- Main housing of a pluggable network plug. Datum: x from the stop, z from the back, y from the centreline.
- Finished body 13.65 x 8.55, nose at x = 47.5; 0.2 spring sheet covers flanks and belly. A second 0.2 sheet, the back spring, lays fingers 10.4 wide on the back from x = 0.3 to 6.1, then wraps back and flanks, under the first sheet, to x = 9.7 and up to z = 5.3. Both snap into the flanks with lances. Belly opening from x = 37.1, 11.9 wide.
- Card: 11 wide from x = 14.4 to 35, then 9.2 to 44.3; back face z = 5.3, thickness 0.9 to 1.1; edge notches of radius 0.8 at x = 31.
- Lid 11.4 wide; two M1.6 screws at x = 11.6, y = ±3.7.
- Cord axis z = 4.3; its hexagonal flange, 4.8 across flats and 0.8 thick, starts at x = -4.2. Behind it lie a foam gasket, 4.5 across and squeezed to 4.1, and a 3.9 crimp ring.
- Latch pin, 1.5 with a 1.3 knurled tip, at x = -6.75, z = 8.8. Latch legs at y = ±3.5 pass through the back and swing 1.5.
- Two latch springs, 2 in diameter, stand at x = -1.7, y = ±3.5, with their feet at z = 3.4.
- A release slider runs on the back of the head.
- 90 N passes from flange to pin.
- 400,000 a year.

So many seats in one small body call for a casting: zinc, hot-chamber die cast with a slide at each side, then drilled, tapped and nickel plated.

The opening and the sheet leave nose cheeks of only 0.6, which zinc can fill. Their ends are chamfered 0.4 x 1.2 to find the cage.

The card lies on side ledges inside a rim 1.15 high, taller than the thickest card, so the lid lands on the rim. Bumps in the rim enter the card's notches and hold it lengthwise.

At the head, two ears carry the pin. 45 N on each makes at most about 21 MPa in the hole. One hole is 1.55 for a free shank, the other 1.25 to grip the tip. Below them a T-shaped rail, 11.25 wide on a 9.9 neck, guides the slider. Windows in it from x = -7.8 to -5 stop the latch's legs at both ends of their swing.

CAD program (CadQuery, mm):

```python
"""Top shell. The channel that carries everything: head with ears and rail, body, and open nose."""

from math import cos, radians, tan
import cadquery as cq

body_h, body_l = 8.55, 47.5
body_w = 13.65  # 13.55 +-0.25, taken over the middle so that the cheeks keep 0.6 under the cover
opening_x, opening_w = 37.1, 11.9  # belly opening for the host's connector
card_edge, card_w, card_t, card_drop = 44.3, 9.2, 1.0, 2.25
belly_step = 1.65
wall, corner_r, root_r = 1, 0.5, 0.3
fit, play, slack = 0.05, 0.15, 0.2  # clearances: close, running, and round stamped pieces
outer_draft, inner_draft, least_draft = 1, 2, 0.5
axis_z = 4.3  # the cord's axis
sheet = 0.2
bend_r = 4 * sheet  # as tight as spring strip bends
cover_x = (0.3, 41.7)
slit_end = 6.1
relief_x = 1.2
relief_depth = 0.3
lance_xs, lance_z, lance = (15, 35.8), 4, 1.7
lance_pocket = 0.5
band_x = (slit_end, 9.7)
band_z = 5.3
back_w = 10.4
head_x, ear_x, ear_y, rim_z, recess_z = -8.5, -5, 5, 8.1, 2.8
cheek_x, cheek_z, tip_z, tip_lean = 46, 7.1, (0.4, 4.7), 0.1
nose_floor, lip_chamfer, cheek_chamfer = 1.3, (0.8, 0.25), (1.2, 0.4)
bay_w, room_x, room_w, board_gap = 11.6, 0.8, 9.4, 0.15
passage_w, passage_h, deck_x = 2.4, 1.7, (-4.7, 1.5)
rail_t, rail_w, rail_neck = 0.85, 11.25, 9.9
stop_t = 0.9
stop_z = 9.6
screw_d = 1.6
screw_pitch = 0.35
screw_x = 11.6
screw_y = 3.7
boss_d = 4.2
tap_depth = 3.7
drill_depth = 4.25
pivot_x, pivot_z = -6.75, 8.8  # level with the middle of the face by which the latch's post holds in the cage, so that a pull on the cord doesn't turn the latch
frame_y = 3.5
frame_t = 1.4
toe_x = -5.6
toe_r = 0.6
entry_hole = 1.55
knurl_hole = 1.25
spring_x = -1.7
spring_z = 3.4
seat_d = 2.2
leg_stop = -7.8
slider_x = (-10, -1.4)
ferrule_x = (-12.5, -3.4)
flange_af = 4.8
flange_t = 0.8
seat_bore = 4.1
board_x, board_w, shoulder_x = 14.4, 11, 35
key_x, key_r, board_play = 31, 0.8, 0.1
sides = (1, -1)
half_w, head_top, board_z = body_w / 2, body_h + belly_step, body_h - card_drop - card_t
lid_top = body_h - sheet
screws = [(screw_x, s * screw_y) for s in sides]
springs = [(spring_x, s * frame_y) for s in sides]
tap_drill = screw_d - screw_pitch
flange_x = (ferrule_x[1] - flange_t, ferrule_x[1])
land_z = board_z + card_t + board_gap
seat_y = half_w - sheet
bend_z = lid_top - bend_r
band_mid = sum(band_x) / 2
lance_seats = [(x, seat_y, lance_z - play) for x in lance_xs] + [(band_mid, seat_y - sheet, lance_z + play)]  # no play at the tips
toe_front = toe_x + toe_r


def plan(x, width, z, ys=(0,)):
    """Rectangles on the level z, from x[0] to x[1], one about each of ys."""
    return (cq.Workplane("XY", origin=((x[0] + x[1]) / 2, 0, z))
            .pushPoints([(0, y) for y in ys]).rect(x[1] - x[0], width))


def both(y):
    return [s * y for s in sides]


def profile(points, reach, plane="XZ", x=0):
    """A closed outline, extruded by reach to either side of its plane."""
    return (cq.Workplane(plane, origin=(x, 0, 0)).workplane(offset=-reach)
            .polyline(points).close().extrude(2 * reach))


def pits(points, d, z, depth):
    """Round holes down from the level z."""
    return cq.Workplane("XY", origin=(0, 0, z)).pushPoints(points).circle(d / 2).extrude(-depth)


def drafted(x, width, z, height, draft, y=0, r=0):
    """A rectangular hollow that widens upward from the level z."""
    sections = []
    for grow in (0, height * tan(radians(draft))):
        section = cq.Sketch().rect(x[1] - x[0] + 2 * grow, width + 2 * grow)
        if r:
            section = section.vertices().fillet(r + grow).reset()
        sections.append(section)
    foot, top = sections
    return (cq.Workplane("XY", origin=((x[0] + x[1]) / 2, y, z))
            .placeSketch(foot, top.moved(cq.Location((0, 0, height)))).loft(ruled=True))


def room(start, inset=0):
    """The hollow of a shell, from start to the front wall, round the screw bosses."""
    end = opening_x - wall
    return (cq.Sketch()
            .push([((start + end) / 2, 0)]).rect(end - start - 2 * inset, room_w - 2 * inset)
            .push([(screw_x, y) for y in both(screw_y + boss_d / 2)])
            .slot(boss_d, boss_d + 2 * inset, 90, mode="s")
            .reset().vertices(">Y or <Y").fillet(corner_r - inset).reset())


def pin_bore(d, y=0):
    """A hole on the pivot: right across, or through the ear on the side of y."""
    return cq.Workplane("XZ", origin=(pivot_x, y + half_w, pivot_z)).circle(d / 2).extrude(body_w)


def tip_relief(face, out=1):
    """Edge view of the room under the fingers' tips."""
    floor = face - out * relief_depth
    return [(0, face), (0, floor), (cover_x[0], floor), (relief_x, face)]


drilled = True

rear_lean = head_top * tan(radians(outer_draft))
outline = [(head_x, -rail_t), (0, -rail_t), (0, 0), (cover_x[1], 0), (body_l, tip_z[0]), (body_l - tip_lean, tip_z[1]),
           (cheek_x, cheek_z), (opening_x + corner_r, body_h), (opening_x, body_h),  # the cheeks lead the cover's edge into the cage
           (opening_x, rim_z), (0, rim_z), (0, stop_z), (-stop_t, stop_z), (-stop_t, rim_z),
           (ear_x, rim_z), (ear_x, head_top), (head_x + rear_lean, head_top), (head_x, 0)]
shell = profile(outline, half_w)
for k in (6, -3, -2):
    corner = (outline[k][0], 0, outline[k][1])
    shell = shell.edges(cq.selectors.NearestToPointSelector(corner)).fillet(corner_r)
for s in sides:  # lead-in to the cage
    shell = shell.cut(profile([(body_l - cheek_chamfer[0], s * half_w), (body_l, s * half_w),
                               (body_l, s * (half_w - cheek_chamfer[1]))], body_h, "XY"))

# seats of the cover and the back spring, with a pocket for each lance
shell = (
    shell
    .cut(plan((0, cover_x[1] + slack), 2 * sheet, 0, both(half_w)).extrude(body_h))
    .cut(plan((0, opening_x + slack), body_w, bend_z).extrude(head_top))
    .cut(plan((0, band_x[0]), back_w + 2 * slack, 0).extrude(sheet))
)
band_l = band_x[1] - band_x[0] + 2 * slack
core = (cq.Workplane("YZ", origin=(band_x[0] - slack, 0, sheet + body_h / 2))
        .rect(2 * (seat_y - sheet), body_h).extrude(band_l).edges("|X").fillet(bend_r))
band = (cq.Workplane("YZ", origin=(band_x[0] - slack, 0, (band_z + slack) / 2))
        .rect(body_w, band_z + slack).extrude(band_l).cut(core))
shell = shell.cut(band)
for x, face, z in lance_seats[:-1]:
    shell = shell.cut(cq.Workplane("XY", origin=(x, 0, z)).pushPoints([(0, y) for y in both(face)])
                      .box(lance + 2 * play, 2 * lance_pocket, lance + 2 * play))
(x, face, z), reach = lance_seats[-1], lance / 2 + play
for s in sides:  # the back spring's pockets slope with its lances, which leaves a full wall toward the bay
    shell = shell.cut(profile([(s * face, z - reach), (s * (face - lance_pocket), z - reach), (s * face, z + reach)],
                              reach, "YZ", x))
for s in sides:
    shell = shell.cut(profile(tip_relief(s * seat_y, s), body_h, "XY"))
shell = shell.cut(profile(tip_relief(sheet, -1), back_w / 2 + slack))

# rail of the slider; its front face is the plug's stop
shell = (
    shell
    .cut(plan((head_x, 0), body_w - rail_w, 0, both(half_w)).extrude(-rail_t))
    .cut(plan((head_x, slider_x[1] + 2 * fit), body_w - rail_neck, 0, both(half_w)).extrude(recess_z))
)

# bay of the bottom shell, and the gap between the ears
shell = (
    shell
    .cut(plan((ear_x, opening_x + wall), bay_w, board_z).extrude(head_top))
    .cut(plan((ear_x, deck_x[1]), bay_w, axis_z).extrude(wall))
    .cut(drafted((head_x - wall, ear_x + wall), 2 * ear_y, axis_z, head_top, inner_draft))
)

# a rim round the board, deeper than the thickest card, locates it and carries the bottom shell
rim_h = land_z - board_z
keys = (cq.Workplane("XY", origin=(0, 0, board_z)).pushPoints([(key_x, y) for y in both(board_w / 2)])
        .circle(key_r - board_play).extrude(rim_h))
board = (
    plan((board_x, shoulder_x + board_play), board_w + 2 * board_play, board_z).extrude(rim_h)
    .union(plan((shoulder_x, card_edge), card_w + 2 * board_play, board_z).extrude(rim_h))
    .edges("|Z")
    .filter(lambda e: abs(e.Center().x - shoulder_x) < wall and abs(e.Center().y) < (card_w + wall) / 2)
    .fillet(corner_r - board_play)
    .cut(keys)
)
shell = shell.union(plan((board_x + wall, opening_x), bay_w, board_z).extrude(rim_h).cut(board))

# room of the pairs, and the open nose that takes the host's connector
room_h = board_z - wall
room_floor = room(room_x, room_h * tan(radians(inner_draft))).moved(cq.Location((0, 0, -room_h)))
shell = (
    shell
    .cut(cq.Workplane("XY", origin=(0, 0, board_z)).placeSketch(room(room_x), room_floor).loft(ruled=True))
    .cut(drafted((opening_x, body_l + wall), opening_w, nose_floor, head_top, least_draft, r=corner_r))
    .edges(cq.selectors.BoxSelector((room_x, -room_w / 2, wall - fit), (opening_x - wall, room_w / 2, wall + fit)))
    .fillet(root_r)
    .cut(plan((opening_x - 2 * wall, opening_x + wall), room_w - 2 * corner_r, board_z).extrude(-board_gap))
    .edges(cq.selectors.BoxSelector((opening_x - fit, -half_w, nose_floor - fit), (body_l - wall, half_w, nose_floor + fit)))
    .fillet(root_r)
)
lip = [(body_l, nose_floor), (body_l - lip_chamfer[0], nose_floor), (body_l, nose_floor - lip_chamfer[1])]
shell = shell.cut(profile(lip, opening_w / 2 - corner_r))

# slots of the latch's legs; their windows in the rail stop the latch at rest and at full stroke
for y in both(frame_y):
    shell = shell.cut(drafted((head_x - wall, deck_x[0]), frame_t, 0, axis_z, outer_draft, y))
shell = shell.cut(plan((leg_stop, toe_front), frame_t, 0, both(frame_y)).extrude(-rail_t))

# the seat of crimp ring, gasket and flange, and the pairs' passage, half in each shell
shell = (
    shell
    .cut(cq.Workplane("YZ", origin=(head_x - wall, 0, axis_z))
         .circle(seat_bore / 2).extrude(flange_x[0] - head_x + wall))
    .cut(cq.Workplane("YZ", origin=(flange_x[0], 0, axis_z))
         .polygon(6, (flange_af + 4 * fit) / cos(radians(30))).extrude(flange_t + play))
    .cut(plan((flange_x[1], deck_x[1]), passage_w, axis_z - passage_h / 2).extrude(passage_h))
    .cut(pits(springs, seat_d, axis_z, axis_z - spring_z))
)
if drilled:
    shell = (
        shell
        .cut(pin_bore(knurl_hole))
        .cut(pin_bore(entry_hole, half_w))
        .cut(pits(screws, screw_d, board_z, tap_depth))
        .cut(pits(screws, tap_drill, board_z, drill_depth))
    )

result = shell
```
